Two alkaline developers, each at 2 bar, arrive by tube at the end of a moving arm and leave through a spray tip each. This body links every tube to its tip and aims the tips.

- Arm: 8 mm plate with an oblong slot, 6 × 9 mm. The jets leave square to the slot's long side. An M4 × 6 screw with a 0.8 mm washer comes from the far face.
- Fittings and tips: M5 with 3.5 mm of thread, hexagon 7 mm, captive gasket 6.8 mm across that needs a flat seat.
- Tubes are closed by ear clamps, 7.6 mm across, with an ear reaching 5.7 mm from the centre.
- The developers must not meet. Aim within 1 degree after a change on site.
- The rolled plate may be 0.3 mm thin, and the screw must still clamp.
- Number needed: 100 a year.

Each developer gets one straight hole with a tube fitting at one end and a tip at the other. Nothing else connects to it, so the two cannot mix.

The holes are tapped M5 through 8 mm, which takes 3.5 mm of thread from each side and leaves 1 mm between. They are 10.5 mm apart. A clamp's ear and its neighbour need 5.7 + 3.8 = 9.5 mm, so the ears can point any way but at each other.

The gaskets set the diameter. An 11 mm round with flats 8 mm apart has flats 7.5 mm wide, enough for 6.8 mm; a 10 mm round would leave 6 mm.

The spigot is 0.04 mm narrower than the slot, which holds the aim to 0.8 degrees. It is 7.6 mm long, so it stays below the surface even of a 7.7 mm plate. The M4 thread enters from its end.

The body is milled on end from 316 bar, which resists the developer.

The model, in CadQuery:

```python
"""Nozzle body."""

import cadquery as cq

LEAD = 0.4  # lead-in of seats
ARM_T = 8
KEY_W, KEY_L, KEY_H, KEY_PLAY, KEY_SCREW = 6, 9, ARM_T - 0.4, 0.04, 5  # the body is aimed by an oblong spigot that ends inside the arm's rolled plate
NOZZLE_D, NOZZLE_L = 11, 22
NOZZLE_FLATS, NOZZLE_DECKS = 8, (7, 17.5)
PITCH = {3: 0.5, 4: 0.7, 5: 0.8, 6: 1}
DRILL_POINT = 0.3


def blind(m, at, screw):
    """A blind thread for a screw that enters so far."""
    d = m - PITCH[m]
    depth = screw + 4 * PITCH[m]
    tap_depth = screw + 2 * PITCH[m]
    return (
        cq.Workplane("XZ", origin=at)
        .polyline([
            (0, 0),
            (m / 2, 0),
            (m / 2, tap_depth),
            (d / 2, tap_depth),
            (d / 2, depth),
            (0, depth + DRILL_POINT * d),
        ])
        .close()
        .revolve(360, (0, 0, 0), (0, 1, 0))
    )


key = (
    cq.Workplane("XY")
    .slot2D(KEY_L - KEY_PLAY, KEY_W - KEY_PLAY, 90)
    .extrude(-KEY_H)
)
key_hole = blind(4, (0, 0, -KEY_H), KEY_SCREW)
nozzle_ports = (  # a hose fitting at one end, a spray tip at the other
    cq.Workplane("YZ")
    .pushPoints([(0, z) for z in NOZZLE_DECKS])
    .circle(5 / 2)
    .extrude(NOZZLE_FLATS, both=True)
)

nozzle = (
    cq.Workplane("XY")
    .circle(NOZZLE_D / 2)
    .extrude(NOZZLE_L)
    .intersect(  # the gaskets seat on these flats
        cq.Workplane("XY").rect(NOZZLE_FLATS, 2 * NOZZLE_D).extrude(NOZZLE_L)
    )
    .union(key)
    .faces("<Z or >Z")
    .edges()
    .chamfer(LEAD)
    .cut(key_hole)
    .cut(nozzle_ports)
)

result = nozzle
```
